Each end of a wheeled robot has a welded steel box girder. A lifting column stands above it, and this part closes the girder's top.

Requirements, with x measured outward from the robot's middle and y from its centre line:
- It joins a bulkhead at x = 482 and lies on two upright 12 mm plates, at y = ±136 to ±148, that run out to x = 1,028.
- A 20 mm base plate lies on top. It is held at x = 540 and 740, y = ±165.
- The column's foot, 15 mm thick, is held through the base plate at x = 905 and 1,005, y = ±168. The column can tip sideways with 300 N m.
- Two 75 mm shafts pass down at x = 950, y = ±90, and move.
- A lift actuator is lowered in from above. Its foot spans x = 803 to 990 and y = ±40.
- A cable bush of 74 mm sits at x = 640, y = 0.
- Two pieces a year.

The girder's top has to be welded on three sides and also take screws from above, so it is S235 plate, laser-cut, then drilled and tapped. At 12 mm it matches the side plates and gives an M10 screw its own diameter of thread, so no nuts are needed.

Tipping loads the screws lightly: 300 N m / 0.336 m is 0.9 kN, shared by two.

The opening is two crossed slots. One, 94 mm wide, lets the actuator's foot through with 7 mm at each side. The other, 84 mm wide, passes the shafts with 4.5 mm around them. It ends at y = ±132, just inside the upright plates, so those keep their full weld. The plate is 380 mm wide, which leaves 17 mm of metal outside the column's screws and a ledge beyond the uprights for the weld.

CAD program (FreeCAD, mm):

```python
"""Saddle."""

import FreeCAD as App
import Part
from FreeCAD import Vector

FRAME_T = 12
FRAME_END = 1028
BAY_X = 472
BULKHEAD_T = 10
SADDLE_Y = 190
GROMMET_WALL = 2
PLATE_BOLTS = [(x, y) for x in (540, 740) for y in (-165, 165)]
CABLE_HOLES = [(640, 0), (800, -215), (800, 215)]
COLUMN_X = 950
SHAFT_Y = 90
COLUMN_BOLTS = [(x, y) for x in (905, 1005) for y in (-168, 168)]


def rod(d, at, length):
    """A round bar up from a point."""
    return Part.makeCylinder(d / 2, length, Vector(*at))


def rectangle(x0, x1, y0, y1, t, radius=0):
    """A plate of thickness t, with its upright edges rounded."""
    plate = Part.makeBox(x1 - x0, y1 - y0, t, Vector(x0, y0, 0))
    if radius:
        upright = [e for e in plate.Edges if e.BoundBox.ZLength > t / 2]
        plate = plate.makeFillet(radius, upright)
    return plate


def column_opening(t):
    """The way down for two guide shafts and the lift actuator with its motor, at x = COLUMN_X."""
    actuator = rectangle(COLUMN_X - 155, COLUMN_X + 46, -47, 47, t, 44)
    shafts = rectangle(COLUMN_X - 42, COLUMN_X + 42, -SHAFT_Y - 42, SHAFT_Y + 42, t, 41)
    return actuator.fuse(shafts).removeSplitter()


def make_saddle():
    """Top of the box girder, under the base plate."""
    plate = rectangle(BAY_X + BULKHEAD_T, FRAME_END, -SADDLE_Y, SADDLE_Y, FRAME_T)
    plate = plate.cut(column_opening(FRAME_T))
    plate = plate.cut(rod(70 + 2 * GROMMET_WALL, (*CABLE_HOLES[0], 0), FRAME_T))
    # M10 threads, right through
    for x, y in PLATE_BOLTS + COLUMN_BOLTS:
        plate = plate.cut(rod(10, (x, y, -1), FRAME_T + 2))
    return plate.removeSplitter()


result = make_saddle()
Part.show(result)
```
